The robot is secured by a rope while it works on a sloping roof. The rope's karabiner hooks into an eye that must turn freely as the robot turns below it. That eye is your part.

It turns on a 44 mm journal between two nuts, each 54 across, whose faces are 5.5 mm apart. The hood's flat top lies 4 mm below the lower face and reaches well beyond the nuts. The karabiner needs a 22 mm hole and must not scrape the hood.

The rope pulls level, with 1,300 N at worst. It rains, there is grit, and people handle the eye without gloves. Quantity: 300 a year.

A flat ring with a tab does this in one piece of 5 mm stainless 304, laser-cut and bent once. Five millimetres leave 0.5 of play between the nuts. The 44.3 hole gives 0.3 on the journal.

The ring is 70 across, which leaves nearly 13 mm of metal beside the hole. The tab is 46 wide. It bends up by 30 degrees, 42 mm from the centre and so clear of the nuts, and lifts the karabiner off the hood.

The 22 mm hole sits 30 beyond the bend, with 12 mm of metal at each side: 1,300 / (24 × 5) = 11 MPa. Bending is worse: the karabiner bears on the hole's outer edge, 20 mm above the ring's mid-plane. Those 26 N m give about 140 MPa in the bend and 160 in the ring beside its hole; 304 yields at some 205.

Tumbling rounds the edges for bare hands and for the rope. Then the part is passivated.

CAD program (CadQuery, mm):

```python
"""Rope eye."""

import math
import cadquery as cq

EYE_T, EYE_RING, EYE_JOURNAL, EYE_PLAY = 5, 70, 44, (0.3, 0.5)  # the rope's eye turns on a journal between two nuts, above the hood; play across and along
EYE_TAB, EYE_BEND, EYE_LEAN, EYE_REACH, EYE_HOLE = 46, 42, 30, 30, 22  # its tab is bent up, so that a karabiner clears the hood


def polar(r, angle, centre=(0, 0)):
    return centre[0] + r * math.cos(math.radians(angle)), centre[1] + r * math.sin(math.radians(angle))


radius = 2.5 * EYE_T  # outside of the bend
start = EYE_BEND - radius * math.tan(math.radians(EYE_LEAN / 2))
centre = (start, radius)

ring = cq.Workplane("XY").circle(EYE_RING / 2).extrude(EYE_T)
strip = (
    cq.Workplane("YZ")
    .moveTo(0, 0)
    .lineTo(start, 0)
    .tangentArcPoint(polar(radius, EYE_LEAN - 90, centre), relative=False)
    .lineTo(*polar(EYE_REACH, EYE_LEAN, (EYE_BEND, 0)))
    .polarLine(EYE_T, EYE_LEAN + 90)
    .lineTo(*polar(radius - EYE_T, EYE_LEAN - 90, centre))
    .tangentArcPoint((start, EYE_T), relative=False)
    .lineTo(0, EYE_T)
    .close()
    .extrude(EYE_TAB / 2, both=True)
)

lean = math.radians(EYE_LEAN)
tab = cq.Plane(origin=(0, EYE_BEND, 0), xDir=(1, 0, 0), normal=(0, -math.sin(lean), math.cos(lean)))
tip = cq.Workplane(tab).center(0, EYE_REACH).circle(EYE_TAB / 2).extrude(EYE_T)
hole = cq.Workplane(tab).center(0, EYE_REACH).circle(EYE_HOLE / 2).extrude(EYE_T)
journal = cq.Workplane("XY").circle((EYE_JOURNAL + EYE_PLAY[0]) / 2).extrude(EYE_T)

result = ring.union(strip).union(tip).cut(hole).cut(journal)
```
